This shaft carries and drives one wheel of an outdoor robot; 480 are needed a year. Positions are in mm inboard of the face that the wheel seats on.

- Wheel: 6 mm of sheet bored 40.2, then a disc with a 40.1 recess 4 deep; four M8 screws on a 92 circle, reaching 10 past the face.
- Seal lip for a 30 diameter at 12 to 19; the fixed housing begins at 12.
- Bearings of 25 bore at 20 to 35 and 56 to 68, a loose sleeve between them, all clamped by an M25 × 1.5 nut at 68 to 75.
- Coupling hub, 22 bore, at 76 to 98, with a 6 × 6 × 22 key; up to 5 beyond it is free.
- Four housing screws with 13 mm heads, on a 92 circle at 35°, 145°, 215° and 325° from a wheel screw, go in past the fitted shaft.
- Loads: 282 N at 22 inboard, 254 N sideways at 155 radius, 29 Nm, peak 43 Nm.
- Rain and grit.

254 N × 155 mm plus 282 N × 5.5 mm bends the shaft with 41 Nm at the outer bearing. With 25 mm outside and a 14 mm bore the bending stress there is about 30 MPa, so the bore, 64 mm deep, takes out weight where little is carried.

I turn shaft and flange in one piece, because a separate flange would need its own joint for torque and side load. 42CrMo4 can be hardened under the seal lip, where grit wears a groove, and then ground with the bearing seats.

The flange is 112 mm across and 8 mm thick. It gives the M8 screws one diameter of thread and ends 4 mm short of the housing. Four 15 mm holes in it let the housing screws through. The 40 mm pilot is 9 mm long, so it centres the sheet and reaches 3 mm into the disc. Steps of 30, 25 and 22 mm let every ring go on from the inner end, and a relief beside the inner seat ends the thread.

CAD program (FreeCAD, mm):

```python
"""Wheel shaft. Z = 0 is the face that the wheel seats on and Z points outward, so places inboard are negative; *_Y is the distance from the robot's middle."""

import math
import FreeCAD as App
import Part
from FreeCAD import Vector

HUB_PCD, HUB_ANGLES = 92, (35, 145, 215, 325)
FLANGE_D = 112
BEARING_BORE = 25
BEARING_W = 12
MAIN_BEARING_W = 15
INNER_BEARING_Y, OUTER_BEARING_Y = 264, 297
SEAL_BORE = 30
COUPLING_Y, COUPLING_HUB, COUPLING_GAP = 225, 22, 18  # jaw coupling size 24; middle of the spider
SHAFT_PROUD = 4
STUB_D, KEY_W, KEY_L, KEY_DEEP = 22, 6, 22, 3.5  # shaft end, key DIN 6885 A
SHAFT_FACE_Y, SHAFT_FLANGE_T, PILOT_D, PILOT_L = 332, 8, 40, 9
SHAFT_HOLLOWS = [(26, -1), (14, -64)]  # diameter and floor
K5 = 0.01
SLIP = 0.01
WHEEL_PCD = 92


def polar(r, degrees):
    return r * math.cos(math.radians(degrees)), r * math.sin(math.radians(degrees))


def ring_of(d, count, start=0):
    """Evenly spaced points on a circle."""
    return [polar(d / 2, start + k * 360 / count) for k in range(count)]


def turn(profile):
    """Revolves the half section (radius, z) about Z."""
    points = [Vector(r, 0, z) for r, z in profile]
    face = Part.Face(Part.makePolygon(points + points[:1]))
    return face.revolve(Vector(0, 0, 0), Vector(0, 0, 1), 360)


def bore(d, z0, z1, at=((0, 0),)):
    """Round cutters from z0 to z1."""
    return [Part.makeCylinder(d / 2, z1 - z0, Vector(x, y, z0)) for x, y in at]


def keyway(width, length, z, floor):
    """A round-ended slot along Z, open toward +Y."""
    r = width / 2
    low, high = z - length / 2, z + length / 2
    a, b = Vector(r, floor, low + r), Vector(r, floor, high - r)
    c, d = Vector(-r, floor, high - r), Vector(-r, floor, low + r)
    wire = Part.Wire([
        Part.LineSegment(a, b).toShape(),
        Part.Arc(b, Vector(0, floor, high), c).toShape(),
        Part.LineSegment(c, d).toShape(),
        Part.Arc(d, Vector(0, floor, low), a).toShape(),
    ])
    return Part.Face(wire).extrude(Vector(0, width, 0))


HUB_BOLTS = [polar(HUB_PCD / 2, a) for a in HUB_ANGLES]
SHOULDER_Z, OUTER_SEAT_Z = OUTER_BEARING_Y + MAIN_BEARING_W - SHAFT_FACE_Y, OUTER_BEARING_Y - SHAFT_FACE_Y - 2
INNER_SEAT_Z = INNER_BEARING_Y - SHAFT_FACE_Y
SHAFT_END_Z = COUPLING_Y + COUPLING_GAP / 2 - SHAFT_PROUD - SHAFT_FACE_Y
THREAD_END_Z = SHAFT_END_Z + SHAFT_PROUD + COUPLING_HUB
RELIEF_D, RELIEF_W = 22.6, 3
KEY_Z = (SHAFT_END_Z + THREAD_END_Z) / 2
SHAFT_NOSE = [(FLANGE_D / 2, -0.5), (FLANGE_D / 2 - 0.5, 0), (PILOT_D / 2, 0), (PILOT_D / 2, PILOT_L - 1), (PILOT_D / 2 - 1, PILOT_L)]


def shaft_stem():
    """From the shaft's end to its flange."""
    stub, seat, land = STUB_D / 2 - SLIP, (BEARING_BORE + K5) / 2, SEAL_BORE / 2
    thread, waist = BEARING_BORE / 2, BEARING_BORE / 2 - 0.2
    return [
        (STUB_D / 2 - 0.7, SHAFT_END_Z), (stub, SHAFT_END_Z + 0.7), (stub, THREAD_END_Z),
        (thread - 1, THREAD_END_Z), (thread, THREAD_END_Z + 1), (thread, INNER_SEAT_Z - 1),
        (seat, INNER_SEAT_Z + 1), (seat, INNER_SEAT_Z + BEARING_W + 1), (waist, INNER_SEAT_Z + BEARING_W + 3),
        (waist, OUTER_SEAT_Z - 2), (seat, OUTER_SEAT_Z), (seat, SHOULDER_Z),
        (land - 0.5, SHOULDER_Z), (land, SHOULDER_Z + 1), (land, -SHAFT_FLANGE_T),
        (FLANGE_D / 2 - 0.5, -SHAFT_FLANGE_T), (FLANGE_D / 2, 0.5 - SHAFT_FLANGE_T),
    ]


shaft = turn([(0, SHAFT_END_Z), *shaft_stem(), *SHAFT_NOSE, (0, PILOT_L)])

# root of the flange
root = [
    e for e in shaft.Edges
    if isinstance(e.Curve, Part.Circle)
    and abs(e.Curve.Radius - SEAL_BORE / 2) < 1e-4
    and abs(e.Curve.Center.z + SHAFT_FLANGE_T) < 1e-4
]
shaft = shaft.makeFillet(1.5, root)

relief_z0, relief_z1 = INNER_SEAT_Z - RELIEF_W / 2, INNER_SEAT_Z + RELIEF_W / 2
shaft = shaft.cut(turn([(RELIEF_D / 2, relief_z0), (BEARING_BORE, relief_z0), (BEARING_BORE, relief_z1), (RELIEF_D / 2, relief_z1)]))
shaft = shaft.cut(keyway(KEY_W, KEY_L, KEY_Z, STUB_D / 2 - KEY_DEEP))
shaft = shaft.cut(bore(8, -SHAFT_FLANGE_T, 0, ring_of(WHEEL_PCD, 4)))
shaft = shaft.cut(bore(15, -SHAFT_FLANGE_T, 0, HUB_BOLTS))  # the housing's bolts go in through these
for d, floor in SHAFT_HOLLOWS:
    shaft = shaft.cut(bore(d, floor, PILOT_L))

result = shaft.removeSplitter()
Part.show(result)
```
